We read the jaw position of a gripper from a magnet on the end of its drive shaft. Design the piece that carries this magnet.

Datum: the shaft's end face, on its axis.
- Shaft: steel, 7.8 mm across at the end, with a bore 4 mm wide and 5 mm deep.
- Magnet: 6 mm across, 2.5 mm thick, magnetised across its diameter. Keep steel from drawing off its field.
- Sensor board: its face is parallel to the shaft's end, 6 mm away. Leave at least 2 mm between magnet and board for the chip and its air gap.
- The rim of a motor comes within 4.5 mm of the axis.

The shaft turns at up to 80 rpm, less than one turn in all, with end play of 0.2 mm toward the board and 0.3 mm away from it. There is no load beyond the magnet's own weight. Dry, inside a closed housing, in surroundings of 5 to 55 °C. The motor's winding reaches about 115 °C when it stalls at 55 °C. 600 a year.

Brass is not magnetic, so it can separate the magnet from the steel shaft, and C360 turns cleanly. Two chuckings from bar finish the piece.

- The head is 7.8 mm across, like the shaft, and passes the motor's rim by 0.6 mm.
- It is 3.3 mm long: a 2.5 mm pocket holds the whole magnet, and a 0.8 mm floor keeps it off the steel. The magnet's face is then 2.7 mm from the board, or 2.5 to 3 mm over the end play.
- The pocket is 6.05 mm wide, which leaves a film of glue and a wall of almost 0.9 mm.
- The stem is 3.94 mm across and 4 mm long. It centres the head in the shaft's bore, again with room for glue, and the bore's last millimetre takes the surplus, so the head seats flat.
- Beside the motor the holder can get much hotter than 55 °C, though not beyond the winding's 115 °C. Glue and magnet must be rated for 120 °C. Plain neodymium is rated for only 80 °C, so a neodymium magnet must be of grade H or better.

The part in FreeCAD (millimetres):

```python
"""Magnet holder."""

import FreeCAD as App
import Part
from FreeCAD import Vector

LEAD = 0.3  # lead-in of seats and spigots
STEM_D, STEM_L, HOLDER_D, HOLDER_L = 4, 4, 7.8, 3.3
MAGNET_D, MAGNET_T, MAGNET_PLAY = 6, 2.5, 0.05

stem = (STEM_D - 0.06) / 2

holder = Part.makeCylinder(HOLDER_D / 2, HOLDER_L, Vector(0, 0, -HOLDER_L))
holder = holder.multiFuse([
    Part.makeCylinder(stem, STEM_L - LEAD),
    Part.makeCone(stem, stem - LEAD, LEAD, Vector(0, 0, STEM_L - LEAD)),
])
holder = holder.cut(Part.makeCylinder((MAGNET_D + MAGNET_PLAY) / 2, MAGNET_T, Vector(0, 0, -HOLDER_L)))

result = holder.removeSplitter()
Part.show(result)
```
